Inside a robot's moulded head sits a metal yoke that carries it. The head's width varies from one moulding to the next, so a packing piece fills the gap at each ear.

Datum: the ear's centre.
- Gap: 2 mm nominal, anywhere from 0.5 to 4 mm.
- One M5 screw passes through the centre, and one M3 screw 25 mm in front of it and another 25 mm behind.
- The yoke's cheek ends 36 mm behind the centre, 23 mm above it and 57 mm below it, and its two rear corners are cut off 8 mm at 45°; stay within that.

The head weighs about 1.5 kg. The screws must clamp solidly, without drawing in the head's plastic wall. The fitter picks the thickness at assembly. 300 a year.

The gap varies, so the outline stays the same and only the sheet changes. The shim is laser cut from aluminium 5052, 2 mm thick for the nominal head; the same drawing serves sheet from 0.5 to 4 mm. No tool is needed, and aluminium does not creep under the screws as a plastic packing would.

It measures 70 × 40 mm with 8 mm corners. That surrounds all three screws, with 10 mm from the M3 centres to the ends, and spreads their clamping over the plastic wall. It stays 1 mm inside the yoke's rear end and 3 mm under its top edge. The yoke's cut corner sets the size of the shim's own: with 6 mm corners the upper rear one would stand 0.3 mm out past the cut, and with 8 mm it stays 0.5 mm inside.

The holes are 5.5 and 3.4 mm, plain clearance. The piece is the same both ways round and on both ears, so it cannot be fitted wrongly. Tumbling takes off the burrs, which would otherwise hold the faces apart.

The part in build123d (millimetres):

```python
"""Yoke shim, drawn lying flat: its origin is on the ear's centre, x runs along the head from front to back or back to front, and y points up."""

from build123d import *

SIDES = (1, -1)  # the two M3 holes, one on each side of the centre
YOKE_SCREW_PITCH = 50
SHIM = (70, 40, 2)  # between yoke and head; picked from 0.5 to 4 thick to suit each moulding
CLEAR = {3: 3.4, 4: 4.5, 5: 5.5, 6: 6.6, 8: 9}
DOWN = (Align.CENTER, Align.CENTER, Align.MAX)


def bore(d, depth, *places):
    """Holes that go down from each place."""
    with Locations(*places):
        Cylinder(d / 2, depth, align=DOWN, mode=Mode.SUBTRACT)


def slab(size, radius, z=0.0, mode=Mode.ADD):
    with BuildSketch(Plane.XY.offset(z)) as sketch:
        RectangleRounded(size[0], size[1], radius)
    extrude(sketch.sketch, size[2], mode=mode)


with BuildPart() as shim:
    slab(SHIM, 8)  # round enough to stay inside the yoke's cut corner
    bore(CLEAR[5], SHIM[2], Pos(0, 0, SHIM[2]))
    bore(CLEAR[3], SHIM[2], *(Pos(s * YOKE_SCREW_PITCH / 2, 0, SHIM[2]) for s in SIDES))

result = shim.part
```
